This flat part closes the underside of a racing quadcopter's arm clamp and carries its camera cage. Datum: frame centre, x forward, y left, in mm.

- Four arms lie on it, running out to motors at (±67.5, ±90). Support each to about 77 from its motor.
- M3 arm screws at (±20.3, ±21.8) and M3 board screws at (±15.25, ±15.25) pass through from below and place the arms.
- M2 screws at (±10, ±10) end on a deck above; their heads, 4 across, must pass.
- Two posts stand on it, with M3 screws at (29, ±12).
- Two camera side frames stand on it, with M3 screws at (74, ±13.6) and pegs, 2.3 across and 1.7 long, at (62, ±13.6).
- Each motor lifts with 17 N, which presses the arm's inner end down with about 47 N.
- Outdoor use; 1,000 a year.

The part is flat and full of holes, so I rout it from phenolic laminate, which needs no tooling at 1,000 a year. A thickness of 2.5 mm hides the 1.7 mm pegs completely.

Arm and board screws set positions, so their holes are 3.1 mm. The posts and side frames get 3.2 mm, which leaves room for small errors, and the pegs get 2.5 mm. Holes of 4.2 mm let the M2 heads through.

The outline spreads into four lobes under the arms. Behind the rear arms nothing stands on the plate, so it ends there; in front it narrows and then widens to 34 mm under the side frames. Windows take out material between the screws. Their corners have at least 1.2 mm radius, so that a 2 mm cutter can go round them.

The part in build123d (millimetres):

```python
"""Lower plate."""

from build123d import *

PLATE_T = 2.5
M3_CLOSE = 3.1
M3_FREE = 3.2
CLAMP_AT = (20.3, 21.8)  # an arm's own screw; the buyer's stack screw is its second
LONG_POST_AT = (29, 12)
CHEEK_Y = 13.6
NOSE_SCREW_AT = (74, CHEEK_Y)
LOWER_PEG_AT = (62, CHEEK_Y)
PEG_HOLE = 2.5
STACK, SMALL_STACK = 30.5, 20  # flight controller standards: 30.5 x 30.5 for M3, 20 x 20 for M2
STACK_ACCESS_D = 4.2  # passes the head of an M2 screw up to the mid plate
LOWER_NOSE = [(81.7, 0, 15), (79, 17, 3.5)]
LOWER_OUTLINE = [*LOWER_NOSE, (58.3, 17, 3), (55.5, 15.1, 4), (38.5, 15.1, 22), (22.5, 30.8, 6), (11.5, 20.2, 8), (3, 15.3, 8),
                 (-22, 30, 7), (-29, 20.5, 5), (-22.5, 9.5, 8), (-22.5, 0, 0)]
LOWER_FRONT_WINDOW = [(70.5, 0, 4), (67.5, 6.3, 2.5), (49, 0, 1.5)]
LOWER_REAR_WINDOW = [(27, 0, 2), (24.7, 4.5, 2), (20.5, 4.5, 2), (18.2, 0, 2)]
LOWER_SIDE_WINDOW = [(33.5, 4.3, 1.3), (47, 4.3, 2), (58, 9.7, 1.2), (36, 9.7, 2)]


def mirrored(half):
    """The whole of an outline that is symmetric about the centre line."""
    half = [c for c in half if c[1] or c[2]]
    return half + [(x, -y, r) for x, y, r in reversed(half) if y]


def flipped(corners):
    return [(x, -y, r) for x, y, r in reversed(corners)]


def pair(*places):
    return [(x, side * y) for x, y in places for side in (1, -1)]


def four(place):
    return pair(place, (-place[0], place[1]))


def shape(corners):
    """The face inside an outline of rounded corners."""
    with BuildSketch(mode=Mode.PRIVATE) as sketch:
        with BuildLine():
            FilletPolyline([c[:2] for c in corners], radius=[c[2] for c in corners], close=True)
        make_face()
    face = sketch.sketch.face()
    return face if face.normal_at().Z > 0 else -face


with BuildPart() as plate:
    with BuildSketch():
        add(shape(mirrored(LOWER_OUTLINE)))
        for window in mirrored(LOWER_FRONT_WINDOW), mirrored(LOWER_REAR_WINDOW), LOWER_SIDE_WINDOW, flipped(LOWER_SIDE_WINDOW):
            add(shape(window), mode=Mode.SUBTRACT)
    extrude(amount=PLATE_T)
    with Locations(*four(CLAMP_AT), *four((STACK / 2, STACK / 2))):
        Hole(M3_CLOSE / 2)
    with Locations(*pair(LONG_POST_AT, NOSE_SCREW_AT)):
        Hole(M3_FREE / 2)
    with Locations(*pair(LOWER_PEG_AT)):
        Hole(PEG_HOLE / 2)
    with GridLocations(SMALL_STACK, SMALL_STACK, 2, 2):
        Hole(STACK_ACCESS_D / 2)

result = plate.part
```
